Air that creeps under the pan of a 0.1 mg balance lifts it and spoils the reading. We want a loose shield round the pan that stops this, and that users lift out by hand and wipe with water or 70% ethanol.

It lies on a flat stainless floor plate; measure up from that plate and out from the pan's axis. The pan is 91 mm across, and its lower edge is 10 mm up. It must never touch the shield. Three 4 mm pegs, centred 41.7 mm from the axis, stand 3 mm above the plate and can locate the shield.

In the middle, a collar 32 mm across and 13 mm high guards the way to the mechanism. If 100 ml is spilled, the liquid must escape outward before it tops the collar. The shield must be earthed through the plate. There is room for 150 mm across. Please plan for 3,000 a year.

The ring stands 12 mm high. That is 2 mm above the pan's lower edge, so level air has no straight path under the pan, though air that falls more steeply than about 30° still has one. It is also 1 mm below the collar, so a spill runs over the ring first.

Its inner wall leaves about 2 mm round the 91 mm pan. At the foot the wall turns inward to an opening of 88 mm. The pegs reach out to 43.7 mm from the axis and so centre the ring with about 0.3 mm of play, which keeps it off the pan without any fastening.

Outside, a cone falls from 103 mm across at the rim to 123 mm at the plate. It gives the ring a broad foot and sheds drops outward.

The material is 0.6 mm stainless steel 304, which stands ethanol and conducts charge to the plate. A round blank is drawn to a cup, its flange is turned down to form the cone, and the floor is punched out. After trimming, the ring is polished. It has no seam and no closed hollow to trap a spill.

The part in FreeCAD (millimetres):

```python
"""Draft ring."""

import math

import FreeCAD as App
import Part
from FreeCAD import Vector

PAN_T = 0.6
RING_D, RING_TOP_D, RING_BORE, RING_H = 123, 103, 95, 12
RING_OPEN = 88


def holes(shape, places, d, depth):
    """Holes that enter at each place, against its z."""
    for x, y, z in places:
        shape = shape.cut(Part.makeCylinder(d / 2, depth, Vector(x, y, z - depth)))
    return shape


def bent(middle, t, inner_r):
    """The section of a bent sheet, from the corners of its middle line."""
    points = [Vector(x, 0, z) for x, z in middle]
    runs = [(b - a).normalize() for a, b in zip(points, points[1:])]
    normals = [Vector(-d.z, 0, d.x) for d in runs]
    r = inner_r + t / 2

    def side(offset):
        """The edges of one face of the sheet, with its two end points."""
        first = last = points[0] + normals[0] * offset
        edges = []
        for i in range(1, len(points) - 1):
            before, after = runs[i - 1], runs[i]
            turn = 1 if normals[i - 1].dot(after) > 0 else -1
            inward = (after - before).normalize()
            centre = points[i] + inward * (r / math.cos(before.getAngle(after) / 2))
            bend_r = r - turn * offset
            start = centre - normals[i - 1] * (turn * bend_r)
            mid = centre - inward * bend_r
            end = centre - normals[i] * (turn * bend_r)
            edges.append(Part.LineSegment(last, start).toShape())
            edges.append(Part.Arc(start, mid, end).toShape())
            last = end
        end = points[-1] + normals[-1] * offset
        edges.append(Part.LineSegment(last, end).toShape())
        return edges, first, end

    upper, upper_start, upper_end = side(t / 2)
    lower, lower_start, lower_end = side(-t / 2)
    outline = upper + [Part.LineSegment(upper_end, lower_end).toShape()]
    outline += lower[::-1] + [Part.LineSegment(lower_start, upper_start).toShape()]
    return Part.Face(Part.Wire(outline))


def ring_line():
    """The middle line of the draft ring before it is pierced and trimmed: a floor, the wall round the pan, the rim and the cone."""
    t = PAN_T
    run, fall = (RING_D - RING_TOP_D) / 2, RING_H - 1.3 * t
    return [(0, t / 2), (RING_BORE / 2 - 0.2, t / 2), (RING_BORE / 2 + 0.6, RING_H - t / 2), (RING_TOP_D / 2, RING_H - t / 2), (RING_TOP_D / 2 + 1.4 * run, RING_H - t / 2 - 1.4 * fall)]


part = bent(ring_line(), PAN_T, 2 * PAN_T).revolve(Vector(0, 0, 0), Vector(0, 0, 1), 360)
part = part.common(Part.makeCylinder(RING_D / 2, RING_H + 1))
part = holes(part, [(0, 0, PAN_T)], RING_OPEN, PAN_T)

result = part.removeSplitter()
Part.show(result)
```
